A tap-off box draws 16 A from busbar trunking through this contact. Its lower end grips a bar as the box is plugged on; its upper end receives a switch link that comes down with the lid.

Heights count from the underside of the box floor. The bar is 4 mm thick, with a fully rounded top edge at -23.5 mm, and is reached through a slot 22 mm long and 9 wide. The link is 2 mm thick, and its lower edge stops at 41. Both lie in the contact's middle plane. Aim for about 8 N on each face of the bar and 12 N on each face of the link.

The contact stands on a plastic ledge at 3.5, over a window of 12.4 x 9 mm. Its pocket is 20.5 mm long, 10.2 wide and closed by a step at 26.1; above the window the cell continues to 57. The 10.2 is measured at the ledge; draft narrows the cell to 9.1 at the top. Bars are live during plugging, but no current flows. Make 8,000 a year.

Bar and link both need a sprung grip, so I make both pairs of leaves from one strip and avoid a joint between them. It is 1 mm phosphor bronze, silvered, from a progressive die that 8,000 a year can carry.

The middle is a channel 20 mm long, 8.6 wide and 22.5 high. It is longer than the window, so it rests on the ledge while the 12 mm leaves pass through.

The lower leaves touch at -29, which is 3.5 mm below the bar's rounded edge. At 8 N their root sees 8 x 32.5 / 2 = 130 MPa, and each springs 8 x 32.5³ / (3 x 110,000 x 1) = 0.8 mm, enough to absorb small errors in position. The upper leaves touch 6 mm above the link's edge; 12 N on 21 mm gives 126 MPa and a spring of 12 x 21³ / (3 x 110,000 x 1) = 0.34 mm.

The leaves are drawn free, set inward by the spring worked out above, to gaps of 4 - 2 x 0.83 = 2.34 mm at the bar and 2 - 2 x 0.34 = 1.32 mm at the link. With gaps of 4 mm and 2 mm, just the thickness of each, they would touch with no force instead of 8 N and 12 N.

All the tips flare at 30 degrees to lead the blades in, and are set inward with their leaves. The lower ones pass the 9 mm slot at 7.2 mm, and still open 5.5 mm for the 4 mm bar. The link spreads the upper ones from 7.8 to about 8.7 mm, which the cell's 9.1 mm leaves room for. Two leaves have 24 mm², or 0.7 A/mm².

CAD program (build123d, mm):

```python
"""Pickup jaw."""

from math import atan, cos, radians, tan
from build123d import *

SIDES = (-1, 1)
BAR_T = 4
BOX_Z = 36
BASE_Z = 3.5
LEAF_W = 12
LEAF_T = 1
LEAF_R = 2
LEAF_Y = 3.8
LEAF_TIP = 3.8
JAW_L = 20
JAW_TOP = 26
TAB_Z = 12
TAB_L = 10
JAW_TIP = 4  # this and LEAF_TIP count before the leaves are set inward
KNIFE_T = 2
KNIFE_Z = 41
BAR_SET = 0.83  # a free leaf stands inward of the bar's face by its spring at 8 N
KNIFE_SET = 0.34  # and of the link's face by its spring at 12 N


def strip(points, t, r):
    """The section of a bent sheet along its middle line, with the inside radius r."""
    points, normal = [Vector(p) for p in points], Vector(0, 0, t / 2)
    with BuildSketch() as section:
        with BuildLine():
            for line in (points, points[::-1]):  # out along one face, back along the other
                ways = [(b - a).normalized() for a, b in zip(line, line[1:])]
                last = line[0] + ways[0].cross(normal)
                for corner, a, b in zip(line[1:], ways, ways[1:]):
                    setback = (r + t / 2) * (a - b).length / (a + b).length
                    flat = Line(last, corner - a * setback + a.cross(normal))
                    last = corner + b * setback + b.cross(normal)
                    TangentArc(flat @ 1, last, tangent=a)
                Polyline(last, line[-1] + ways[-1].cross(normal), line[-1] - ways[-1].cross(normal))
        make_face()
    return section.sketch


def leaf_line(side, root, touch, gap, tip):
    """A leaf that leans in from its root to where it touches a blade, with a flared lead-in; gap is the pair's free gap there."""
    way = 1 if touch > root else -1
    kink, crown, flare = root + 4 * way, (gap + LEAF_T) / 2, radians(30)
    lean = atan((LEAF_Y - crown) / abs(touch - kink))
    y = crown - (LEAF_R + LEAF_T / 2) * (cos((flare - lean) / 2) / cos((flare + lean) / 2) - 1)
    return [(LEAF_Y * side, root), (LEAF_Y * side, kink), (y * side, touch), (tip * side, touch + (tip - y) / tan(flare) * way)]


ON_KNIFE = (JAW_TOP, KNIFE_Z + 6, KNIFE_T - 2 * KNIFE_SET, LEAF_TIP - KNIFE_SET)
ON_BAR = (BASE_Z, 7 - BOX_Z, BAR_T - 2 * BAR_SET, JAW_TIP - BAR_SET)
leaves = [ON_BAR, ON_KNIFE]
tab = False

back, front = (LEAF_T - JAW_L) / 2, JAW_L / 2
with BuildPart() as part:
    channel = strip([(front, -LEAF_Y), (back, -LEAF_Y), (back, LEAF_Y), (front, LEAF_Y)], LEAF_T, LEAF_R)
    extrude(Plane.XY.offset(BASE_Z) * channel, JAW_TOP - BASE_Z, dir=(0, 0, 1))
    for leaf in leaves:
        for side in SIDES:
            extrude(Plane.YZ * strip(leaf_line(side, *leaf), LEAF_T, LEAF_R), LEAF_W / 2, both=True)
    if tab:
        with Locations((front + TAB_L / 2, -LEAF_Y, TAB_Z)):
            Box(TAB_L, LEAF_T, 6)

result = part.part
```
